The steel foot of a feed pushing drum stays 45 mm clear of the barn floor. Something has to close that gap and sweep the feed, to within 10 mm of the concrete, without harm when it meets a kerb, a stone or a change of slope.

It mounts on the inside of a steel ring: inside radius 512, from 49 to 89 above the floor, with M5 threads every 20 degrees at height 69. A steel strip, 30 high, clamps it from within, with screws through both. Nothing may rise above 89, where another member sits.

It wears on wet concrete and in silage acid, so a farmer should be able to change a worn stretch without buying the full circle. 100 drums a year.

It must bend over obstacles and spring back, so I use natural rubber sheet, 6 mm thick. It is cut flat by laser and bent round to fit the ring.

The height is 81: from 8 mm above the floor to the ring's top at 89. Forty of that lies against the ring, and 41 hangs free to give way.

The circle is split into three lengths, so one worn stretch can be changed alone. Each covers 119.8 degrees and leaves about 2 mm at each joint for fitting.

Six holes per length, at 10, 30 and so on to 110 degrees, meet the ring's threads at height 69, which is 61 above the lower edge. They are 6.6 mm for M5 screws, because rubber shifts while it is pulled into place. The strip, not the screws, holds the rubber.

CAD program (CadQuery, mm):

```python
"""Skirt, bent as it is fitted. z = 0 is its lower edge, 8 above the floor; its outside is drawn 0.5 into the steel ring, because the strip squeezes it there."""

import cadquery as cq

DRUM_D = 1040
DRUM_T = 2
DRUM_IN = DRUM_D / 2 - DRUM_T
FOOT_T, FOOT_H, FOOT_Z = 6, 40, 49
SKIRT_T, SKIRT_Z, SKIRT_H, SKIRT_ARC, SKIRT_SCREWS = 6, 8, 81, 119.8, 6
SKIRT_SQUEEZE = 0.5
SKIRT_R = DRUM_IN - FOOT_T - SKIRT_T + SKIRT_SQUEEZE
SKIRT_SCREW_Z = FOOT_Z + FOOT_H / 2
SKIRT_ANGLES = [(k + 0.5) * 120 / SKIRT_SCREWS for k in range(SKIRT_SCREWS)]
CLEAR = {3: 3.4, 4: 4.5, 5: 5.5, 6: 6.6, 8: 9, 10: 11, 12: 13.5, 16: 16.5}


def rolled(r, t, h, arc=360):
    """Sheet rolled to the inside radius r, from +x round toward +y."""
    return (
        cq.Workplane("XZ")
        .moveTo(r, 0)
        .rect(t, h, centered=False)
        .revolve(arc, (0, 0, 0), (0, 1, 0))
    )


skirt = rolled(SKIRT_R, SKIRT_T, SKIRT_H, SKIRT_ARC)

drill = (
    cq.Workplane("YZ", origin=(SKIRT_R - 1, 0, SKIRT_SCREW_Z - SKIRT_Z))
    .circle(CLEAR[6] / 2)
    .extrude(SKIRT_T + 2)
)
for a in SKIRT_ANGLES:
    skirt = skirt.cut(drill.rotate((0, 0, 0), (0, 0, 1), a))

result = skirt
```
